This piece closes a toy robot's head from behind and lets its sound out.
- Number needed: 100,000 a year.
- Datum: the robot's middle plane, the upright plane where front and back halves meet, and the torso's neck rim as height 0.
- Speaker: 29 mm across, 5.5 mm deep, with a flat rim 2.2 mm thick. It faces the rear, centred at height 24. All of it must stay behind the meeting plane.
- Front half: its rim is 44.6 mm wide at its widest, from height 0.5 to 54, with round ears of 19.6 mm at height 27 that reach 26.3 mm from the middle plane. Its screw boss, 4.8 mm across, stands on the middle plane at height 45.5 and ends 2 mm ahead of the meeting plane. The screw is 2.3 x 8 mm and comes from behind.
- Torso: a 1.5 mm wall with an opening 14.3 mm wide and 6.15 mm deep behind the meeting plane. Four leads, 0.9 mm thick, come up through the neck to the speaker and to a lamp in the front half.
- Children drop it. Fingers must not reach the cone.

The speaker sets the inside of this half. Its rim rests 11 mm behind the meeting plane, so its 5.5 mm of depth ends 5.5 mm short of that plane. The seat is a ring with a 29.2 mm pocket 2.5 mm deep, flared toward the front so that the speaker drops in, and six ribs under the speaker's rim that leave a 27.2 mm opening. Glue all round the rim keeps the speaker there, and closes the 0.1 mm gap beside it where there is no rib.

Eight slots in four rows, each 8.5 x 1.6 mm, let the sound out. That is about 105 mm² of opening, and a slot 1.6 mm high keeps fingers off the cone.

The screw's pillar reaches 3 mm past the meeting plane. Its last 1 mm is a collar that takes the front's boss, which lines up the two halves at the top. A floor of 1.6 mm under the head leaves 6.4 mm of the screw in the boss.

Half the neck and its flange are moulded on, to be trapped by the torso. ABS is injection moulded with 1.5 mm walls, and everything draws front to back. The speaker's ring is thin enough for that wall: 0.7 mm at its front edge, and at most 1 mm where it joins the back of the head. A full lip under the speaker's rim would make it about 2 mm there, which would show a sink mark. So the six ribs carry the rim instead; they are 0.8 mm thick under the speaker and at most 1 mm at the wall.

CAD program (CadQuery, mm):

```python
"""Helmet back. X runs across the head from the middle plane, and Y is the height, with the torso's neck rim at Y = 196.
The halves meet at Z = 0. The part is built toward +Z and mirrored at the end, so that its rear lies at -Z."""

import math
import cadquery as cq

WALL = 1.5
DRAFT, RIB_DRAFT = 1.0, 0.6
CLEARANCE = 2.6
BOSS = 4.8
WELL, WELL_BOSS, WELL_FLOOR = 5.0, 7.6, 1.6
NECK_SEAT = 196
HELMET = ((196.5, 20.8, 21, 2.3), (213, 22, 22.5, 2.3), (222, 22.3, 23, 2.3), (250, 22, 23, 2.2))  # height, half width, depth, power
HELMET_ENDS = (11, 21)
EAR, EAR_AT, EAR_OUT = 9.8, 223, 26.3
NECK, NECK_FLANGE = (7, 6), 2.5
HELMET_SCREW = 241.5
SPEAKER, SPEAKER_AT, SPEAKER_SEAT = 29, 220, 11
GRILLE = (4, 4.5, 1.6, 8.5)  # rows, pitch, slot height, slot length


def prism(x0, x1, y0, y1, z0, z1, draft=DRAFT):
    """A rectangular extrusion from z0 to z1 that narrows toward z1 by the draft."""
    width, length, high = x1 - x0, y1 - y0, z1 - z0
    inset = 2 * high * math.tan(math.radians(draft))
    return (
        cq.Workplane("XY", origin=((x0 + x1) / 2, (y0 + y1) / 2, z0))
        .rect(width, length)
        .workplane(offset=high)
        .rect(width - inset, length - inset)
        .loft(ruled=True)
    )


def post(x, y, d, z0, z1, draft):
    """A round post or hole of diameter d at z0, which narrows toward z1 by the draft."""
    high = z1 - z0
    top = d / 2 - high * math.tan(math.radians(draft))
    return cq.Workplane(obj=cq.Solid.makeCone(d / 2, top, high, cq.Vector(x, y, z0), cq.Vector(0, 0, 1)))


def under(z=0.0):
    return cq.Workplane("XY").box(600, 700, 200, centered=False).translate((-300, -300, z - 200))


def well(x, y, meet=0.0):
    """A screw's well, its clearance hole, and the chamfered socket that takes the other half's boss."""
    socket, floor = BOSS / 2 + 0.08, meet + WELL_FLOOR
    return (
        cq.Workplane("XZ", origin=(x, y, 0))
        .polyline([
            (0, meet - 1.1),
            (socket + 0.4, meet - 1.1),
            (socket, meet - 0.7),
            (socket, meet),
            (CLEARANCE / 2, meet),
            (CLEARANCE / 2, floor),
            (WELL / 2, floor),
            (WELL / 2 + (45 - floor) * math.tan(math.radians(RIB_DRAFT)), 45),
            (0, 45),
        ])
        .close()
        .revolve(360, (0, 0, 0), (0, 1, 0))
    )


def arch(y, half, high, power, slope):
    """Half a section at height y, from Z = -1. power: 2 an ellipse, 4 nearly square; slope: the draft at its feet."""
    lean = min(slope * high, 0.6 * half)
    turns = [k * math.pi / 400 for k in range(401)]
    rise = [math.sin(t) ** (2 / power) if 0 < k < 400 else 0 for k, t in enumerate(turns)]
    fine = [(-(half - lean * r) * math.copysign(abs(math.cos(t)) ** (2 / power), math.cos(t)), -1 + high * r) for t, r in zip(turns, rise)]
    run = [0]
    for a, b in zip(fine, fine[1:]):
        run.append(run[-1] + math.dist(a, b))
    points = [fine[0]]
    for k in range(1, 12):
        s = run[-1] * k / 12
        i = next(i for i in range(400) if run[i + 1] > s)
        points.append([a + (b - a) * (s - run[i]) / (run[i + 1] - run[i]) for a, b in zip(fine[i], fine[i + 1])])
    points.append(fine[-1])
    ways = [cq.Vector(lean, 0, way * high).normalized() * (run[-1] / 12) for way in (1, -1)]
    return cq.Edge.makeSpline([cq.Vector(x, y, z) for x, z in points], tangents=ways, parameters=list(range(13)), scale=False)


def domed(row, depth):
    """Rows that close an end in a dome."""
    y, w, d, power = row
    return [(y + depth * (1 - math.sqrt(1 - f * f)), w * f, d * f, power)
            for f in (0.12, 0.2, 0.3, 0.4, 0.5, 0.6, 0.7, 0.8, 0.87, 0.93, 0.97, 0.99, 1)]


def even(rows, count=24):
    """Rows at even steps, on curves that pass through the given ones and never overshoot them."""
    steps = [math.hypot(b[0] - a[0], max(abs(v - u) for u, v in zip(a[1:3], b[1:3]))) for a, b in zip(rows, rows[1:])]
    rates = [[(v - u) / h for u, v in zip(a, b)] for a, b, h in zip(rows, rows[1:], steps)]
    slopes = [rates[0], *([2 * p * q / (p + q) if p * q > 0 else 0 for p, q in zip(a, b)] for a, b in zip(rates, rates[1:])), rates[-1]]
    out = []
    for i in range(count):
        s, k = i * sum(steps) / (count - 1), 0
        while k < len(steps) - 1 and s > steps[k]:
            s, k = s - steps[k], k + 1
        t, h = s / steps[k], steps[k]
        out.append([(1 + 2 * t) * (1 - t) ** 2 * a + t * (1 - t) ** 2 * h * p + t * t * (3 - 2 * t) * b + t * t * (t - 1) * h * q
                    for a, b, p, q in zip(rows[k], rows[k + 1], slopes[k], slopes[k + 1])])
    return out


def slopes_of(rows, k):
    a, b = rows[max(k - 1, 0)], rows[min(k + 1, len(rows) - 1)]
    return [(b[i] - a[i]) / (b[0] - a[0]) for i in (1, 2)]


def laid(rows, wall, start, end):
    """Rows (y, half width, depth, power) moved in by wall, with their ends closed."""
    rows = [(r[0], *(v - wall * math.hypot(1, s) for v, s in zip(r[1:3], slopes_of(rows, k))), r[3]) for k, r in enumerate(rows)]
    for way, depth in ((1, start), (-1, end)):
        first, *rest = rows[::way]
        rows = (domed((first[0] + way * wall, *first[1:]), way * (depth - wall)) + rest)[::way]
    return even(rows)


def helmet_skin(wall=0.0):
    """Half a sculpted body, wall under its skin. It reaches 1 past the parting."""
    rows = laid(HELMET, wall, *HELMET_ENDS)
    sections = []
    for k, (y, w, depth, power) in enumerate(rows):
        steep = min(math.hypot(1, slopes_of(rows, k)[0]), 4)
        sections.append(cq.Wire.assembleEdges([
            arch(y, w, depth + 1, power, math.tan(math.radians(1.5)) * steep),
            cq.Edge.makeLine(cq.Vector(w, y, -1), cq.Vector(-w, y, -1)),
        ]))
    return cq.Workplane(obj=cq.Solid.makeLoft(sections))


def ears(wall):
    """Round ears, revolved about X, with a rounded outer rim."""
    root = cq.Vector(18, EAR + 0.6 - wall)
    rim = cq.Vector(EAR_OUT - 0.8 - wall, EAR - 0.4 - wall)
    tip = cq.Vector(EAR_OUT - wall, 0)
    a, b = (rim - root).normalized(), (tip - rim).normalized()
    reach = max(2.4 - wall, 0.5) * math.tan(a.getAngle(b) / 2)
    start, end = rim - a * reach, rim + b * reach
    ear = (
        cq.Workplane(cq.Plane(origin=(0, EAR_AT, 0), xDir=(1, 0, 0), normal=(0, 1, 0)))
        .moveTo(18, 0)
        .lineTo(root.x, root.y)
        .lineTo(start.x, start.y)
        .tangentArcPoint((end.x, end.y), relative=False)
        .lineTo(tip.x, tip.y)
        .close()
        .revolve(360, (0, 0, 0), (1, 0, 0))
    )
    return ear.union(ear.mirror("YZ"))


def helmet_room(wall):
    neck_way = prism(-NECK[0] + 1.6, NECK[0] - 1.6, NECK_SEAT - 8 + 1.6, NECK_SEAT + 7 - 1.6, -1, NECK[1] - 1.6)
    return helmet_skin(wall).union(ears(wall)).union(neck_way)


def helmet_shell():
    neck = prism(-NECK[0], NECK[0], NECK_SEAT - 3, NECK_SEAT + 4, -0.5, NECK[1])
    flange = prism(-NECK[0] - NECK_FLANGE, NECK[0] + NECK_FLANGE, NECK_SEAT - 3.7, NECK_SEAT - WALL - 0.15, -0.5, NECK[1] + NECK_FLANGE)
    return helmet_skin().union(ears(0)).union(neck).union(flange)


rows, pitch, high, long = GRILLE
back = helmet_shell().cut(helmet_room(WALL)).cut(under())

# Six ribs carry the speaker's rim: a full lip would thicken the ring and leave a sink mark
seat = post(0, SPEAKER_AT, SPEAKER + 1.7, SPEAKER_SEAT - 2.5, 30, -RIB_DRAFT).cut(post(0, SPEAKER_AT, SPEAKER + 0.6, 0, 31, DRAFT))
rib = prism(SPEAKER / 2 - 0.9, SPEAKER / 2 + 0.5, -0.4, 0.4, SPEAKER_SEAT, 30, -RIB_DRAFT)
inside = seat.union(post(0, HELMET_SCREW, WELL_BOSS, -3, 40, -RIB_DRAFT))
for k in range(6):
    inside = inside.union(rib.rotate((0, 0, 0), (0, 0, 1), 30 + 60 * k).translate((0, SPEAKER_AT, 0)))

# What lies of ribs and bosses inside the shell's room
inside = inside.intersect(helmet_room(WALL / 2).union(under(-0.01)))
back = back.union(inside).cut(well(0, HELMET_SCREW, -2))

slots = (
    cq.Workplane("XY", origin=(0, SPEAKER_AT, 15))
    .rarray(2 * 1.2 + long, pitch, 2, rows)
    .rect(long, high)
    .extrude(15)
    .edges("|Z")
    .fillet(0.7)
)
back = back.cut(slots)

result = back.mirror("XY")
```
